Between the two ball bearings of a drone motor, something must pass the clamping force from one inner ring to the other. The inner rings are 6 mm in bore and 8.2 mm outside, and their facing sides are 10.4 mm apart. The fixed shields and outer rings begin at 8.6 mm and must not be touched. A 5.995 mm shaft runs through, fitted last.

Around the gap is a fixed rib with an 11 mm bore, running from the rear bearing to 9.6 mm in front of it. The part is dropped in from the front before the shaft is there to hold it, on the same axis. It turns at up to 8,900 rpm under a steady 830 N of compression, at up to 130 °C. 3,000 motors a year use one each.

A plain sleeve would do the clamping, but before the shaft arrives it would fall to one side and block the way. So the middle is 10.5 mm across, and the rib's 11 mm bore keeps it in line with 0.25 mm of clearance all round. The 6.1 mm bore then lets the shaft through, helped by 0.3 mm chamfers.

At each end the diameter drops to 8 mm for 1 mm of length. These lands touch the inner rings only, and the wide part stays 1 mm from the shields.

It is turned from 6061-T6 bar and reamed. After the chamfer each land has 15 mm², so 830 N gives 55 MPa, well within the alloy. The second end is faced in a collet, because lands out of parallel would tilt the inner rings. Both ends are alike, so it fits either way round.

The model, in build123d:

```python
"""Bearing spacer. Between the two inner rings; both ends are alike."""

from build123d import *

LEAD_IN = 0.3  # chamfer of the bore's ends and the wide middle's edges
BEARING_W = 5
LAND_D = 8  # the lands touch the inner rings only
SPACER_BORE, SPACER_D, SPACER_STEP = 6.1, 10.5, 1  # the rib's bore keeps it in line until the shaft comes
REAR_BEARING_Z, FRONT_BEARING_Z = 4.7, 20.1
RIB_Z = REAR_BEARING_Z + BEARING_W
SPACER_L = FRONT_BEARING_Z - RIB_Z

half = [(SPACER_BORE / 2, 0), (LAND_D / 2, 0), (LAND_D / 2, SPACER_STEP), (SPACER_D / 2, SPACER_STEP)]
with BuildPart() as spacer:
    with BuildSketch(Plane.XZ) as section:
        Polygon(*half, *[(r, SPACER_L - z) for r, z in half[::-1]], align=None)
        chamfer(section.vertices().group_by(Axis.X)[0] + section.vertices().group_by(Axis.X)[-1], LEAD_IN)
    revolve(axis=Axis.Z)

result = spacer.part
```
